- Skeleton of a small wing blade that hangs from a film hinge and flips at every beat. Two identical frames clamp the film between them.
- Datum: the hinge line at the wing's root, with x along the span and depth downward.
- Hinge film: 0.025 mm thick, 14 mm long, free down to a depth of 0.4 mm. Its stiffness is 0.057 N·mm/rad.
- Membrane: 2 µm film bonded to one frame. Its trailing edge may reach a depth of 6 mm.
- Motion: up to 80 degrees each way at 330 Hz, for 330,000 beats.
- Air load: about 4 mN of lift, centred at x 7.7.
- The blade, with its air, must stay near 11 mg·mm² about the hinge. At 13 it would resonate with the beat and turn over late.
- 80 a year.

Inertia rules here: there is less than a fifth to spare before the blade turns late. So the frame is only 0.05 mm thick, and thin wherever it is far from the hinge.

A bar 0.12 mm deep clamps the film along all 14 mm. From it three veins slant at 45 degrees and hold the membrane out to a depth of about 5.5 mm. The root vein first runs straight down, then slants. It tapers from 0.25 to 0.14 mm, the other two from 0.18 to 0.11 mm.

Each flip bends the veins hardest where they leave the bar. G10 stands that better than a paper-based laminate, and 0.12 mm fillets ease the sharp crotches. I still expect up to about 116 MPa there, close to the fatigue limit, so this needs a life test.

The laser cuts the frame in a card, which is pressed on to the film over pins.

The model, in OpenSCAD:

```openscad
// Vein frame.

$fn = 96;

SPAN = 14;
HINGE_GAP = 0.8;
VEIN_PLY = 0.05;
VEIN_BAR = 0.12;
VEIN_ANGLE = 45;
VEIN_EDGE = HINGE_GAP / 2 + VEIN_BAR;
ROOT_VEIN = 0.3;
ROOT_KNEE = 1.95;
VEIN_TIPS = [[3.6, -5.3], [8.7, -5.5], [12.65, -3.2]];
VEIN_WIDTHS = [[0.25, 0.14], [0.18, 0.11], [0.18, 0.11]];  // at the root and at the tip
VEIN_FILLET = 0.4;
TIP_SPUR = 0.35;
CROTCH_FILLET = 0.12;  // in the sharp angle between a slanted vein and the bar
BLADE_TOP = [[SPAN - VEIN_BAR / 2, -VEIN_EDGE - TIP_SPUR], [SPAN, -VEIN_EDGE], [SPAN, -HINGE_GAP / 2], [0, -HINGE_GAP / 2]];

function root(tip, depth) = [tip.x + (depth + tip.y) / tan(VEIN_ANGLE), -depth];

// The four corners of a vein: down its inner edge to the tip, and up its outer edge.
function vein_corners(tip, widths, depth) =
    let (across = 0.5 * [sin(VEIN_ANGLE), cos(VEIN_ANGLE)])
    [
        root(tip - across * widths[0], depth),
        tip - across * widths[1],
        tip + across * widths[1],
        root(tip + across * widths[0], depth)
    ];

function unit(v) = v / norm(v);

// The points of an arc of radius r that rounds corner b, between its neighbours a and c.
function fillet_points(a, b, c, r) =
    r == 0 ? [b] :
    let (
        u = unit(a - b),
        v = unit(c - b),
        half = acos(u * v) / 2,
        inward = unit(u + v),
        centre = b + inward * r / sin(half),
        middle = atan2(-inward.y, -inward.x),
        reach = sign(u.x * v.y - u.y * v.x) * (90 - half),
        steps = ceil($fn * (180 - 2 * half) / 360)
    )
    [for (i = [0:steps])
        let (angle = middle + reach * (1 - 2 * i / steps))
        centre + r * [cos(angle), sin(angle)]];

// A polygon of [point, fillet radius] corners.
module filleted_polygon(corners) {
    n = len(corners);
    polygon([
        for (i = [0:n - 1])
            each fillet_points(corners[(i + n - 1) % n][0], corners[i][0], corners[(i + 1) % n][0], corners[i][1])
    ]);
}

// The bar under the hinge, with the root vein and two slanted ones, which taper to their tips.
module vein_sketch() {
    first = vein_corners(VEIN_TIPS[0], VEIN_WIDTHS[0], ROOT_KNEE);
    second = vein_corners(VEIN_TIPS[1], VEIN_WIDTHS[1], VEIN_EDGE);
    third = vein_corners(VEIN_TIPS[2], VEIN_WIDTHS[2], VEIN_EDGE);
    slanted_fillets = [VEIN_FILLET, 0, 0, CROTCH_FILLET];

    filleted_polygon([
        for (p = BLADE_TOP) [p, 0],
        for (p = first) [p, 0],
        [[ROOT_VEIN, -VEIN_EDGE], VEIN_FILLET],
        for (i = [0:3]) [second[i], slanted_fillets[i]],
        for (i = [0:3]) [third[i], slanted_fillets[i]],
        [[SPAN - TIP_SPUR, -VEIN_EDGE], VEIN_FILLET]
    ]);
}

linear_extrude(height = VEIN_PLY)
    vein_sketch();
```
